This open-topped channel takes air from a robot vacuum's fan to slots in its left side. Positions are x to the left, y to the rear and z up, from the body's centre on the floor. The fan's spout has a 12 mm square bore, 15 mm outside, and faces rearward at (67.5, −21, 43.6); a 2 mm foam seal goes between. The slots lie at y 52 to 92 and z 53 to 69, in a wall of 162 mm inner radius. On the way are an inlet duct, with its underside at z 52.5 for x up to 68; a floating roller unit with an arched roof that at its highest rises to z 37 at y 5, peaks at z 45 near y 24 and falls to z 34 at y 45; a wheel housing from x 100 outward that ends at y 45; the bin's wall from y 68, for x up to about 105; the power switch's mount, up to z 50 by the left wall at y 49 to 67; the switch's leads, which rise at (73, 58); and screw posts, 5 mm thick at (111.5, 82.5) and 10 mm at (119, 94.5). A flat lid will close the channel at z 70. Noise matters. 50,000 a year.

The obstacles set the route. The air has to start low, climb over the roller unit and turn left behind the wheel.

At the spout a low nose with its top at z 52.1 slips under the inlet duct. Its bore is 13.4 mm square, a little larger than the spout's, and opens sideways into the channel. The floor starts at z 34.6, climbs at 45 degrees from y −2 and levels out at z 50.6, above the roller unit at its highest. The front face leaves a gap of 1.35 to 1.55 mm, which squeezes the foam by about a quarter.

Over the roller the inside is about 23 by 17.6 mm, or 410 mm², against 144 mm² in the spout. The air slows to about a third, which helps with noise. The far end is open, 0.5 mm from the slotted wall.

ABS walls of 1.8 mm suffice for this pressure. With an open top the channel leaves a simple mould, and one slide forms the inlet.

The part in build123d (millimetres):

```python
"""Exhaust duct."""

import math
from build123d import *

DRAFT = 0.6
LEAST_DRAFT = 0.5
FAN_AT = (46, -50)
FAN_R = 29
FAN_TOP = 51.1
DUCT_Z = (52.5, 65.5, 67.3)
SPOUT = 15
SPOUT_BORE = 12
DUCT_WALL = 1.8
EXHAUST = [(70.5, -19.8), (97.5, -19.8), (97.5, 46.5), (175, 46.5), (175, 99), (131, 99), (107, 66.5), (90, 66.5), (70.5, 44)]
EXHAUST_Z = (50.6, 70, 71.8)
EXHAUST_RAMP = -2
EXHAUST_R = 161.5


def sin(a):
    return math.sin(math.radians(a))


def tan(a):
    return math.tan(math.radians(a))


SPOUT_AT = (FAN_AT[0] + FAN_R - SPOUT / 2, FAN_TOP - SPOUT / 2)


def poly(points, r=0):
    """A polygon, its corners rounded by r."""
    if not r:
        return Face(Wire.make_polygon(points))
    edges, ends = [], []
    for a, b, c in zip(points[-1:] + points[:-1], points, points[1:] + points[:1]):
        a, b, c = Vector(*a), Vector(*b), Vector(*c)
        u, v = (a - b).normalized(), (c - b).normalized()
        half = u.get_angle(v) / 2
        reach = r / tan(half)
        ends.append((b + u * reach, b + (u + v).normalized() * (r / sin(half) - r), b + v * reach))
    for (a, mid, b), (c, _, _) in zip(ends, ends[1:] + ends[:1]):
        edges += [Edge.make_three_point_arc(a, mid, b), *([Edge.make_line(b, c)] if (b - c).length > 1e-6 else [])]
    return Face(Wire(edges))


def grown(points, by):
    """The corners of an anticlockwise polygon whose sides have moved outward."""
    moved = []
    for a, b, c in zip(points[-1:] + points[:-1], points, points[1:] + points[:1]):
        u, v = ((Vector(*q) - Vector(*p)).normalized().cross(Vector(0, 0, 1)) for p, q in ((a, b), (b, c)))
        moved.append(tuple(Vector(*b) + (u + v) * (by / (1 + u.dot(v))))[:2])
    return moved


def rect(x0, x1, y0, y1, r=0):
    return poly([(x0, y0), (x1, y0), (x1, y1), (x0, y1)], r)


def pane(x, y, w, h, r=0):
    return rect(x - w / 2, x + w / 2, y - h / 2, y + h / 2, r)


def disc(x, y, d):
    return Face(Wire.make_circle(d / 2, Plane((x, y, 0))))


def common(a, b):
    return (a & b).faces()[0]


def prism(outline, z0, z1, lean=DRAFT):
    """An outline raised from z0 to z1, where it is smaller by the draft."""
    solid = Solid.extrude(outline.moved(Pos(0, 0, z0)), (0, 0, z1 - z0))
    sides = [f for f in solid.faces() if abs(f.normal_at().Z) < 0.5]
    return solid.draft(sides, Plane((0, 0, z0), z_dir=(0, 0, z1 - z0)), lean) if lean else solid


def across(outline, x0, x1, lean=0):
    """An outline in y and z, drawn along x."""
    return prism(outline, x0, x1, lean).moved(Plane.YZ.location)


def along(outline, y0, y1, lean=0):
    """An outline in x and z, drawn along y."""
    return prism(outline, -y0, -y1, lean).moved(Plane.XZ.location)


def join(*solids):
    add(list(solids))


def cut(*solids):
    add(list(solids), mode=Mode.SUBTRACT)


SPOUT_FOOT, SPOUT_SIDE = SPOUT_AT[1] - SPOUT / 2 - 1.5, SPOUT_AT[0] - SPOUT / 2 - 1.8


def exhaust_plan(by, r=EXHAUST_R):
    return common(poly(grown(EXHAUST, by)), disc(0, 0, 2 * r))


def exhaust_body(t):
    """The duct's outside, t inside its face."""
    floor, rim, _ = EXHAUST_Z
    knee = EXHAUST_RAMP - 0.4 * t
    side = poly([(-30, SPOUT_FOOT + t), (knee, SPOUT_FOOT + t), (knee + floor - SPOUT_FOOT, floor + t), (120, floor + t), (120, rim), (-30, rim)])
    return prism(exhaust_plan(-t, EXHAUST_R + 2 * t), rim, SPOUT_FOOT) & across(side, 0, 200)


def exhaust_bore():
    return along(pane(*SPOUT_AT, SPOUT_BORE + 1.4, SPOUT_BORE + 1.4, 1), EXHAUST[0][1] - 1, EXHAUST_RAMP - 2.4, LEAST_DRAFT)


def exhaust_nose():
    return prism(rect(SPOUT_SIDE, EXHAUST[0][0] + DUCT_WALL, EXHAUST[0][1] + 0.15, EXHAUST_RAMP - 0.5), DUCT_Z[0] - 0.4, SPOUT_FOOT)


with BuildPart() as duct:
    join(exhaust_body(0), exhaust_nose())
    cut(exhaust_body(DUCT_WALL), exhaust_bore())

result = duct.part
```
